Each painting robot has a belt drive on both sides of its forearm, and each needs a cover: 800 a year.

Datum: the elbow axis, x along the forearm's centre line, z up, height from the cover's rim plane. That plane lies 48 mm from the centre line. The forearm's rim runs from x = 110 to 462 and is 106 mm high, with R40 corners behind and an R48 round end about x = 414. M4 threads: (140, ±43), (242, ±44), (340, ±42), (439, ±30) and (453, 0). The gasket is 1 mm rubber. Rim and gasket are 7 mm wide, with R5.5 lands round the threads and, for jacking screws, at (149.5, ±43).

Pulleys 26 mm across stand 14 mm above the rim plane, at x = 400 on both sides, at 187 on the left and at 272.5 on the right. On the left the wrist drive's flange, 78.6 mm across, lies round the pulley at x = 400. It stands 3 mm above the rim plane, and its screw heads 6 mm.

The forearm must turn inside a 180 mm circle about its centre line. Pressure inside: up to 0.35 bar. Outside: overspray and solvent.

Rim and screws are symmetrical about the centre line, so one cover can serve both sides if it clears the pulleys anywhere along its length. That means one pattern and one spare.

It is a sand-cast A356 dome, 21 mm high with a 4 mm crown. The 17 mm inside leaves 3 mm over the pulleys. Its edges are drawn in as it rises, so the outside stays within about 80 mm of the centre line, screw heads included, where 90 is allowed.

Inside pressure lifts it with 0.035 MPa x 34,500 mm² = 1.2 kN, or 134 N for each of nine M4. Their seats are milled 12 mm above the rim, in notches that keep the heads below the crown. Two tapped M4 holes near the rear screws jack the cover off its gasket. The rim is faced in one pass round the outline.

Plain bosses at (439, ±30) would be too close to the wrist drive's flange: 49.2 - 9.1 - 39.3 = 0.8 mm, where a sand casting can be out by 1 mm. So the core sets their flanks back to 42 mm from (400, 0), up to 8 mm above the rim. That leaves 2.7 mm beside the flange and 2 mm over its screw heads. The gasket's lands begin 49.2 - 5.5 = 43.7 mm out, so the bosses still cover them.

The part in CadQuery (millimetres):

```python
"""Forearm cover. The rim lies on z = 0 and the dome rises along z. x is the forearm's; y runs across its centre line, where the brief has z."""

from math import acos, atan2, cos, degrees, dist, radians, sin, tan
import cadquery as cq

DRAFT = tan(radians(1.2))
STOCK = 2  # on cast faces that are machined
COVER_WALL = 4
THREAD = 4
CLEAR = 4.5
NOTCH = 12.7  # width of the notches for cover screws
FOREARM_BACK = 110
FOREARM_HALF = 53
FOREARM_KINK = 290
FOREARM_TIP = 414
FOREARM_TIP_R = 48
FOREARM_SEAT = 12
FOREARM_CROWN = [(0.3, 4.5), (2.5, 10.5), (7, 15.5), (13, 18.7), (19, 20.2), (25.5, 20.8), (32, 21)]
FLANGE_ROOM = (400, 42, 8)  # round the wrist drive's flange: x, radius and height


def polar(r, angle, centre=(0, 0)):
    return centre[0] + r * cos(radians(angle)), centre[1] + r * sin(radians(angle))


def outline(circles, inset, z):
    """The closed line round circles (u, v, r), anticlockwise, at a height."""
    normals = [degrees(atan2(b[1] - a[1], b[0] - a[0]) - acos((a[2] - b[2]) / dist(a[:2], b[:2]))) for a, b in zip(circles, circles[1:] + circles[:1])]
    line = cq.Workplane("XY", origin=(0, 0, z))
    for k, (u, v, r) in enumerate(circles):
        come, go = normals[k - 1], normals[k]
        sweep = (go - come) % 360
        start, middle, end = (polar(r - inset, come + sweep * f, (u, v)) for f in (0, 0.5, 1))
        line = line.lineTo(*start) if k else line.moveTo(*start)
        line = line.threePointArc(middle, end)
    return line.close().val()


def lofted(circles, rows, ruled=False):
    """A solid through the outlines at rows of (inset, z)."""
    return cq.Workplane(obj=cq.Solid.makeLoft([outline(circles, inset, z) for inset, z in rows], ruled))


def placed(body, x, y, angle):
    return body.rotate((0, 0, 0), (0, 0, 1), angle).translate((x, y, 0))


FOREARM = [(FOREARM_BACK + 40, 40 - FOREARM_HALF, 40), (FOREARM_KINK, 200 - FOREARM_HALF, 200), (FOREARM_TIP, 0, FOREARM_TIP_R), (FOREARM_KINK, FOREARM_HALF - 200, 200), (FOREARM_BACK + 40, FOREARM_HALF - 40, 40)]
FOREARM_SCREWS = [(x, side * z, side * a) for x, z, a in ((140, 43, 90), (242, 44, 90), (340, 42, 88), (439, 30, 50)) for side in (1, -1)] + [(453, 0, 0)]
FOREARM_JACKS = [(149.5, side * 43, side * 90) for side in (1, -1)]

top = FOREARM_CROWN[-1][1]
skin = lofted(FOREARM, [(-0.1, -STOCK), *FOREARM_CROWN])

# Inside a cover, each boss runs out into the wall and has draft.
rows = [(inset + COVER_WALL * (1.1 - z / top), z * (top - COVER_WALL) / top) for inset, z in FOREARM_CROWN]
room = lofted(FOREARM, [(COVER_WALL - 0.5, -STOCK - 3), *rows])
boss = lofted([(0, 0, 9), (14, 0, 8.5)], [(-z * 1.5 * DRAFT, z) for z in (-10, 40)], ruled=True)
for x, y, a in FOREARM_SCREWS + FOREARM_JACKS:
    room = room.cut(placed(boss, x, y, a))

# The core sets the bosses near the tip back from the wrist drive's flange.
x, r, high = FLANGE_ROOM
low = -STOCK - 1
flange_room = (
    cq.Workplane("XZ", origin=(x, 0, 0))
    .polyline([(0, low), (r + (high - low) * DRAFT, low), (r, high), (0, high)])
    .close()
    .revolve(360, (0, 0), (0, 1))
)
cover = skin.cut(room).cut(flange_room)

# rim
rim = cq.Workplane("XY", origin=(FOREARM_KINK, 0, low)).rect(400, 150).extrude(-low)
cover = cover.cut(rim)

# notches
notch_height = top - FOREARM_SEAT + 1
notch = cq.Workplane("XY", origin=(8, 0, FOREARM_SEAT)).slot2D(16 + NOTCH, NOTCH).extrude(notch_height)
for x, y, a in FOREARM_SCREWS + FOREARM_JACKS:
    cover = cover.cut(placed(notch, x, y, a))

# A jacking hole shares its notch with the nearest screw.
for (jack_x, y, _), (screw_x, _, _) in zip(FOREARM_JACKS, FOREARM_SCREWS):
    shared_notch = (
        cq.Workplane("XY", origin=((jack_x + screw_x) / 2, y, FOREARM_SEAT))
        .slot2D(jack_x - screw_x + NOTCH, NOTCH)
        .extrude(notch_height)
    )
    cover = cover.cut(shared_notch)

# screws and jacking holes
for places, d in ((FOREARM_SCREWS, CLEAR), (FOREARM_JACKS, THREAD)):
    holes = (
        cq.Workplane("XY", origin=(0, 0, -1))
        .pushPoints([(x, y) for x, y, _ in places])
        .circle(d / 2)
        .extrude(FOREARM_SEAT + 2)
    )
    cover = cover.cut(holes)

result = cover
```
